Three legs of a walking toy are moved by one frame, which travels round an upright circle of 2.3 mm radius without tilting. Heights are from the floor, and radii and x, y from the waist axis. The frame ends in three 5 mm balls at radius 61, height 38.8, at -90°, 30° and 150°, each in a leg's socket. Two hanging rods have flat feet at height 42 with 1.8 mm pilots at (-16.2, 5.6), (-16.2, 12.6) and (20.8, 12). On its way out each arm passes a window 9.6 mm wide, from height 28.4 to 44.9, at radius 28.4 to 34. A second frame moves oppositely below, with its centre topped at height 31.6 and its arms between these. Above the frame's centre lies the flat underside of a gearbox, at height 46. When the toy is pressed, each ball takes 37 N upward for a few seconds. 200,000 a year.

I mould the frame in one piece in acetal, whose balls run greased in the leg sockets. The mould parts through the middle of the balls.

The hub is an open triangle of 5 mm ribs with its corners on the arms. Its underside is at 36.9 mm: the two frames close by 4.6 mm, which leaves 36.9 - 31.6 - 4.6 = 0.7 mm. Its top is at 43.2 mm, which leaves 46 - 43.2 - 2.3 = 0.5 mm under the gearbox. The arms are 4 mm wide with their tops at 42 mm, so they stay 0.6 mm under the window's top at the highest point. A keel deepens each arm to 9 mm near the hub, where bending is greatest, and fades out toward the ball.

Pads round the screw holes meet the rod feet, and 4.6 mm wells take the heads from below.

The neck behind each ball tapers from 4 to 2.6 mm so that the leg can tilt. It is the weak point: started at 3.4 mm, it would take 37 × 7.5 / 3.94 = 70 MPa at its root, about acetal's yield, which leaves no margin. Started at 4 mm, the arm's own width, it takes 37 × 7.5 / 6.1 = 46 MPa there, and at most 37 × 4.3 / 3.1 = 51 MPa, 4.3 mm from the ball's centre.

The hub comes next. All three screws lie across the axis from the arm at -90°, so the two ribs behind that arm carry its bending: at 3.4 mm they would take 37 × 63 / (2 × 22.5 × cos 30°) = 60 MPa. At 5 mm they take 37 × 63 / (2 × 33.1 × cos 30°) = 41 MPa. Thicker ribs would gain nothing, since the solid corner in front of them, 5.8 mm wide at radius 10, takes 37 × 51 / 38 = 50 MPa. Neck and hub both still need testing.

CAD program (build123d, mm):

```python
"""Upper spider."""

import math
from build123d import *

DRAFT = 1
RIB_DRAFT = 0.6
CLEAR = 2.4
WELL = 4.6
WELL_BOSS = 6.8


def sin(angle):
    return math.sin(math.radians(angle))


def cos(angle):
    return math.cos(math.radians(angle))


def tan(angle):
    return math.tan(math.radians(angle))


LEGS = 6
POST_R = 24.5
BALL_R, BALL_Z, BALL_D, BALL_NECK = 61, 38.8, 5, 2.6
BAR_W, BAR_Z, SUNK_Z, SUNK_R = 4, (35.8, 42), (26.3, 31.6), 13
HUB_Z, HUB_R, HUB_RIB, KEEL = (36.9, 43.2), 15, 5, (33, 40)  # the upper spider's hub; corner radius and ribs of both hubs; foot and end of the keel under each bar
FOOT_X = 16.2
FOOT_Y = (5.6, 12.6)
OUTER_FOOT = (24 * cos(30), 24 * sin(30))  # x, y of the single screw, into the second rod
X, Y, Z = Vector(1, 0, 0), Vector(0, 1, 0), Vector(0, 0, 1)
CUT, KEEP = Mode.SUBTRACT, Mode.INTERSECT


def outline(plane, corners, grow=0):
    """A closed polygon on the plane; a third number rounds that corner."""
    with BuildSketch(plane) as sketch:
        Polygon(*[c[:2] for c in corners], align=None)
        for corner in corners:
            if len(corner) > 2:
                fillet(sketch.vertices().sort_by_distance((*corner[:2], 0))[0], corner[2])
        if grow:
            offset(amount=grow, kind=Kind.INTERSECTION)
    return sketch.sketch


def post(at, way, length, d, draft=RIB_DRAFT):
    """A round peg or hole that is d across where it starts and narrows along way (widens, if the draft is negative)."""
    plane = Plane(at, z_dir=way)
    return Solid.make_cone(d / 2, d / 2 - length * tan(draft), length, plane) if draft else Solid.make_cylinder(d / 2, length, plane)


def block(xs, ys, zs, way=Z, draft=0):
    """A box between the given limits that narrows along way."""
    low, high = [Vector(*(pick(v) for v in (xs, ys, zs))) for pick in (min, max)]
    box = Solid.make_box(*(high - low), Plane(low))
    if not draft:
        return box
    foot = box.faces().sort_by(Axis((0, 0, 0), way))[0]
    return Solid.extrude_taper(-foot, way * abs((high - low).dot(way)), draft)


def prism(sketch, way, depth, draft=0):
    """The sketch drawn along way, narrowing by the draft."""
    face = sketch.face()
    face = face if face.normal_at().dot(way) > 0 else -face
    return Solid.extrude_taper(face, way * depth, draft) if draft else Solid.extrude(face, way * depth)


SPIDER_SCREWS = [*[(-FOOT_X, y) for y in FOOT_Y], OUTER_FOOT]


def both_ways(sketch, low, high):
    """A level sketch drawn down to low and up to high, with draft from its own plane."""
    z = sketch.center().Z
    return [prism(sketch, way, depth, DRAFT) for way, depth in ((Z, high - z), (-Z, z - low)) if depth > 0.01]


def spider_hub(z, grow=0):
    """A triangle whose corners lie on the bars."""
    return outline(Plane.XY.offset(z), [(p.X, p.Y) for p in round_about(HUB_R + 2 * grow, 0, 3, -90)])


def round_about(radius, z, count=LEGS, start=0):
    return [Vector(radius * cos(start + 360 * k / count), radius * sin(start + 360 * k / count), z) for k in range(count)]


sunk = False

low, high = BAR_Z
start, end, half = SUNK_R if sunk else HUB_R - 2 * HUB_RIB, BALL_R - 7.5, BAR_W / 2
if sunk:
    under = [(start, SUNK_Z[0]), (SUNK_R + 5.5, SUNK_Z[0]), (POST_R - 1, KEEL[0])]
else:
    under = [(start, HUB_Z[0]), (SUNK_R - 3, HUB_Z[0]), (SUNK_R + 2, KEEL[0]), (POST_R - 1, KEEL[0])]
side = [*under, (KEEL[1], low), (end, low), (end, BALL_Z + half), (BALL_R - 9, BALL_Z + half), (BALL_R - 16, high), (start, high)]
with BuildPart() as bar:
    add(both_ways(outline(Plane.XY.offset(BALL_Z), [(start, -half), (end, -half), (end, half), (start, half)]), SUNK_Z[0] - 1, high + 1))
    extrude(outline(Plane.XZ, side), BAR_W, both=True, mode=KEEP)
    add(Solid.make_cone(half - 0.01, BALL_NECK / 2, 5.6, Plane((end - 0.1, 0, BALL_Z), x_dir=Y, z_dir=X)))  # the neck starts as wide as the bar
    add(Solid.make_sphere(BALL_D / 2, Plane((BALL_R, 0, BALL_Z), x_dir=Y, z_dir=X)))
    if sunk:
        add(block((HUB_R - HUB_RIB - 1, SUNK_R + 1), (0.15 - half, half - 0.15), SUNK_Z, -Z, DRAFT))
with BuildPart() as part:  # its middle
    with PolarLocations(0, 3, start_angle=-90):
        add(bar.part)
    level, (foot, top) = (SUNK_Z[1], SUNK_Z) if sunk else (BALL_Z, HUB_Z)
    add(both_ways(spider_hub(level), foot, top))
    add([prism(spider_hub(level, -HUB_RIB), way, 7, -DRAFT) for way in (Z, -Z)], mode=CUT)
    with BuildSketch(Plane.XY.offset(BALL_Z), mode=Mode.PRIVATE) as pad:
        with Locations((-FOOT_X, sum(FOOT_Y) / 2)):
            SlotCenterToCenter(FOOT_Y[1] - FOOT_Y[0], WELL_BOSS + 0.8, rotation=90)
    add(both_ways(pad.sketch, KEEL[0], high))
    add([post((*OUTER_FOOT, BALL_Z), way, depth, WELL_BOSS + 1, DRAFT) for way, depth in ((Z, high - BALL_Z), (-Z, BALL_Z - KEEL[0]))])
    add([post((x, y, BALL_Z), -Z, BALL_Z - SUNK_Z[0], WELL, -RIB_DRAFT) for x, y in SPIDER_SCREWS], mode=CUT)
    add([post((x, y, low), Z, high - low, CLEAR, 0) for x, y in SPIDER_SCREWS], mode=CUT)

result = part.part
```
